Coolant in this drilling machine flows by gravity through a soft hose, 6 mm outside and 4 inside, to a steel pipe that feeds the cutter's arbor. The pipe leaves with the arbor at each change of arbor, so it needs a socket that it plugs into from below, by feel, and that seals without tools.

The socket sits in an 11 mm hole through an aluminium arm 28 mm thick. Take the arm's underside as zero. The pipe is 5 mm outside and 3 inside; its end reaches up to 10 mm. A 5 x 1.5 mm O-ring seals it. The hose comes down from above.

The tank stands at least 164 mm higher than the arbor's inlet, so the pressure is only a few kPa. The pipe pushes upward as it is plugged in, and also keeps the arbor's coolant ring from turning. 2,000 a year, for wet and dirty sites.

What matters is that the pipe finds its way in, seals, and comes out again. A 45° mouth, 9 mm wide, leads the 5 mm pipe into a 5.2 mm bore. The bore ends at 12 mm, 2 above the pipe's end. The O-ring lies in a groove of 7.6 mm: (7.6 - 5) / 2 = 1.3 mm of room squeezes its 1.5 mm cord by 13%, enough at this pressure and still easy to unplug.

The socket is turned from C360 brass, which coolant doesn't rust and which cuts cleanly in so small a part.

It is pressed in from below, 0.03 mm over size on the first 12 mm only; above that it is 10.5 mm thick and goes in freely. A 14 mm flange bears against the arm each time the pipe is pushed up.

The hose slips over a barb of 4.4 mm, which stretches its 4 mm bore. The way through the barb is 2.5 mm, so that 0.75 mm of wall is left at its groove.

The part in OpenSCAD (millimetres):

```openscad
// Pipe socket.

$fn = 96;

eps = 0.01;
PRESS = 0.03;  // onto a shaft that is pressed in
PIPE_D = 5;

// the pipe plugs into it, and leaves it with the arbor
SOCKET_D = 11;
SOCKET_FLANGE = [14, 2];
SOCKET_SEAT = 12;
SOCKET_L = 28;
SOCKET_BARB = [4.4, 8];

SOCKET_BORE = PIPE_D + 0.2;
SOCKET_DEPTH = 12;
SOCKET_MOUTH = 9;
SOCKET_WAY = 2.5;
SOCKET_GROOVE = [7.6, 2, 2];  // groove for an O-ring 5 x 1.5: floor, place, width


// A cylinder that starts at height z.
module post(d, z, length) {
    translate([0, 0, z]) cylinder(d = d, h = length);
}

// A drafted cylinder, d across where it starts.
module boss(d, z, length, draft) {
    translate([0, 0, z])
        cylinder(r1 = d / 2, r2 = d / 2 - length * tan(draft), h = length);
}

// A closed profile of [diameter, z], turned about z.
module turned(profile) {
    rotate_extrude() polygon([for (p = profile) [p[0] / 2, p[1]]]);
}

module groove(floor_d, rim, z, width) {
    turned([[floor_d, z], [rim, z], [rim, z + width], [floor_d, z + width]]);
}

// From the hose's barb to the flange.
function pipe_socket_profile() =
    let (
        flange = SOCKET_FLANGE[0], thick = SOCKET_FLANGE[1],
        barb = SOCKET_BARB[0], length = SOCKET_BARB[1],
        seat = SOCKET_D + PRESS
    ) [
        [barb - 0.6, SOCKET_L + length],
        [barb, SOCKET_L + length - 2],
        [barb, SOCKET_L],
        [SOCKET_D - 0.5, SOCKET_L],
        [SOCKET_D - 0.5, SOCKET_SEAT + 1],
        [seat, SOCKET_SEAT],
        [seat, 0],
        [flange, 0],
        [flange, -thick],
    ];

difference() {
    turned(concat(
        [[SOCKET_WAY, SOCKET_L + SOCKET_BARB[1]]],
        pipe_socket_profile(),
        [[SOCKET_WAY, -SOCKET_FLANGE[1]]]
    ));
    groove(SOCKET_BARB[0] - 0.4, SOCKET_D, SOCKET_L + 1, SOCKET_BARB[1] - 4);
    post(SOCKET_BORE, SOCKET_DEPTH - SOCKET_L, SOCKET_L);
    boss(SOCKET_MOUTH + 2 * eps, -SOCKET_FLANGE[1] - eps, 3 + eps, draft = 45);
    post(SOCKET_GROOVE[0], SOCKET_GROOVE[1], SOCKET_GROOVE[2]);
}
```
